- Job: the thumb-side half of a therapy glove's wrist closure. It lies under the palm and takes the hooks of a flap that comes over from the other side.
- Datum: x across the hand toward the little finger, y toward the fingertips, z out of the back of the hand.
- Side seam to the glove's back: at z 84, from x -45 at y -28 to x -56 at y 62.
- Wrist edge at y -27, bound with tape. Finger-side edge at y 74, sewn to the thumb's cloth at its outer end.
- An actuator's foot for the thumb is sewn on over the side seam, near x -55, y 61, z 83. It brings up to 15 N along the thumb.
- Palm: lowest outside face at z 70. The ball of the thumb fills the side out more toward the fingers.
- Flap's hook tape: x -25 to -1, y -6.5 to 53.5, pressing up from below. The wearer must be able to let the wrist out about 10 mm.
- Worn on damp skin, opened and closed daily.
- 20,000 a year.

The hooks can land anywhere along the closure, so I want a face that is all loop, not a sewn-on patch. Loop-faced neoprene, 1.5 mm thick with the loops outward, gives that and stretches with the hand.

The inner end stops at x 10. That is 11 mm past the hook tape, so the wrist can be let out by that much with the whole tape still gripping.

The piece is cut flat to its pattern and steamed on a pad. From the side seam it turns down 14 mm in a rounded side and then runs flat under the palm. The rounding is 14 mm wide at the wrist and narrows to a little over 4 mm at the finger-side edge, which leaves room for the ball of the thumb. The edges are plain cuts, because the seams are butt-joined and need no allowance.

The part in CadQuery (millimetres):

```python
"""Palm wing."""

import cadquery as cq

CLOTH = 1.5
CUFF_Y, SEAM_Y = -27, 74  # the cuff's edge, the zigzag seam
SIDE_Z, PALM_Z = 84, 70  # side seams, underside of the palm
CLEFTS = (-60, -18, 13, 43, 78)  # x between the fingers
CUFF_ROWS = {  # y: x at the left seam, points over the back, x at the right seam
    -28: (-45, ((-42, 101), (-33, 111), (-20, 113.8), (-8, 114), (4, 113.8), (13, 111), (20, 104)), 24),
    -6: (-48, ((-44, 101), (-35, 111), (-20, 113.8), (-8, 114), (5, 114), (15, 111.5), (23, 104)), 28),
    16: (-51, ((-47, 100), (-36, 110), (-20, 113.5), (-6, 114), (7, 113.8), (18, 111), (28, 102)), 33),
    40: (-54, ((-50, 96), (-38, 104), (-22, 108), (-4, 109), (15, 109), (31, 102)), 40),
    62: (-56, ((-53, 94), (-41, 99), (-26, 103), (-3, 107), (24, 106), (41, 96)), 47),
}
HAND_ROWS = {79: (-57.5, 57), 95: (-56.5, 63), 111: (-53, 70), 126: (-50, 75), 140: (-47, 77)}  # y: x at the seams; the fingers give the back
PALM_R = (14, 16)  # width of the palm's rounded sides, left and right
THUMB_BALL_R = {16: 12, 40: 8, 62: 5, 79: 4}  # y: the left side fills out over the ball of the thumb
WING_END = 10


def palm_form(inset, drop):
    """The palm side of the cuff as a solid, smaller by inset, its underside lower by drop."""
    sections = []
    for y, (left, *_, right) in list({**CUFF_ROWS, **HAND_ROWS}.items())[: len(CUFF_ROWS) + 1]:
        wide = THUMB_BALL_R.get(y, PALM_R[0])
        low, a, b = PALM_Z - drop + inset, left + wide, right - PALM_R[1]
        section = (
            cq.Workplane("XZ", origin=(0, y, 0))
            .moveTo(a - wide + inset, SIDE_Z)
            .ellipseArc(wide - inset, SIDE_Z - low, 180, 270)
            .lineTo(b, low)
            .ellipseArc(PALM_R[1] - inset, SIDE_Z - low, 270, 360)
            .line(0, 5)
            .lineTo(a - wide + inset, SIDE_Z + 5)
            .close()
        )
        sections.append(section.val())
    return cq.Workplane(obj=cq.Solid.makeLoft(sections))


x0 = CLEFTS[0]
x1 = WING_END
drop = 0

wing_box = cq.Workplane(origin=(x0, CUFF_Y, SIDE_Z - 40)).box(
    x1 - x0, SEAM_Y - CUFF_Y, 40, centered=False
)

result = palm_form(0, drop).intersect(wing_box).cut(palm_form(CLOTH, drop))
```
